An electric heating foil at 230 V and up to 590 °C needs an insulating layer on its underside, which also makes room for the two joints to its supply leads. Take the heater's centre as datum, with +y towards the leads.

The foil's track covers 160.5 × 161. Two metal feet, each 7 wide and 0.5 thick, are welded under it. They are centred at x ±5.5 and reach from y 71.75 to y 80. A further flat insulating sheet lies directly below and must bear evenly, so the feet may not stand proud.

Everything sits in a ceramic recess at least 177.5 square with corners of about R10. The layers are cemented into one plate and pressed together with up to 400 N. Yearly need: 20,000.

At 590 °C no plastic film survives, and the layer must stay thin and flat. Phlogopite mica sheet, good for about 700 °C, does both, and cuts cleanly on a steel-rule die. The commoner muscovite won't do: it is good for only about 500 °C.

The sheet is 0.5 mm thick, the same as the welded feet. They lie in two windows flush with its underside, and the next sheet bears on one even face. Each window is 7.6 × 9, which leaves 0.3 mm at each side of a foot and at least 0.25 mm at its ends. The web between the windows is 3.4 mm wide, enough to survive cutting and handling.

The outline is 173.5 square with R8 corners. It reaches more than 6 mm beyond the live track on every side, and leaves about 2 mm to the walls of the recess for placing and expansion.

The part in build123d (millimetres):

```python
"""Lower mica. The terminals' feet lie in its two windows."""

from build123d import *

DUCT_AT = (0, 68)
MICA_W = 173.5
MICA_R = 8
MICA_T = 0.5
TERMINAL_W = 7
TERMINAL_FOOT = 8
LEAD_X = 5.5
LEAD_Y = DUCT_AT[1] + 4
LEADS = [(-LEAD_X, LEAD_Y), (LEAD_X, LEAD_Y)]
FOOT_WINDOW = (TERMINAL_W + 0.6, TERMINAL_FOOT + 1, 0.5)


def make_upper_mica():
    with BuildPart() as mica:
        with BuildSketch():
            RectangleRounded(MICA_W, MICA_W, MICA_R)
        extrude(amount=MICA_T)
    return mica.part


with BuildPart() as mica:
    add(make_upper_mica())
    with BuildSketch(), Locations(*LEADS), Locations((0, TERMINAL_FOOT / 2)):
        RectangleRounded(*FOOT_WINDOW)
    extrude(amount=MICA_T, mode=Mode.SUBTRACT)

result = mica.part
```
